- Holds the forward radar of a crop-spraying drone at the front edge of its lower deck.
- Datum: the middle of the deck's front edge, on its underside; x across, y aft, z down.
- Deck: 3 mm aluminium, with 4.5 mm holes at x = ±30 and ±80, y = 14. Screws go in from above, with no nuts below.
- Radar: its flat back stands in the plane y = 0, with M4 threads at x = ±10 and ±60, z = 16. Its screws go in from behind.
- The two inner radar screws also carry a camera on a plate.
- Load: 0.62 kg in all, centred about 35 mm ahead of the radar's back, at 3 g in a hard landing.
- Another sensor, 30 mm deep, hangs under the deck from y = 32 aft, straight behind one of the outer radar threads.
- Rain, pesticide and daily rinsing.
- 4,000 a year.

Two flat faces at right angles, one under the deck and one behind the radar, are what stock angle already gives. I saw 190 mm of 25 × 25 × 4 mm 6061-T6 and drill it in a jig, so the part needs no tool of its own.

The load hardly matters. 0.62 kg × 9.81 × 3 × 35 mm is 0.64 N·m, which makes under 2 MPa in the upright leg, even through its row of holes.

Thickness comes from the deck screws instead. They must thread into the bracket, and 4 mm gives an M4 nearly six turns. The radar's holes are plain, 4.5 mm. They lie 20 mm to the side of the deck's, so a driver passes clear of the screw tips. The 25 mm leg ends 7 mm short of the next sensor. That sensor stands 28 mm behind one of the radar's outer holes, too close for a driver, so the radar is screwed on before it. Anodising protects it from the spray.

CAD program (CadQuery, mm):

```python
"""Radar bracket."""

import cadquery as cq

RADAR_SCREW_X, ANGLE_L, ANGLE_LEG, ANGLE_T = (30, 80), 190, 25, 4
SIDES = (-1, 1)

tapped = [(s * x, 14) for x in RADAR_SCREW_X for s in SIDES]
plain = [(s * (x - 20), 16) for x in RADAR_SCREW_X for s in SIDES]

result = (
    cq.Workplane("YZ")
    .polyline([(0, 0), (ANGLE_LEG, 0), (ANGLE_LEG, ANGLE_T), (ANGLE_T, ANGLE_T), (ANGLE_T, ANGLE_LEG), (0, ANGLE_LEG)])
    .close()
    .extrude(ANGLE_L / 2, both=True)
    .cut(cq.Workplane("XY").pushPoints(tapped).circle(4 / 2).extrude(ANGLE_T))
    .cut(cq.Workplane("XZ").pushPoints(plain).circle(4.5 / 2).extrude(-ANGLE_T))
)
```
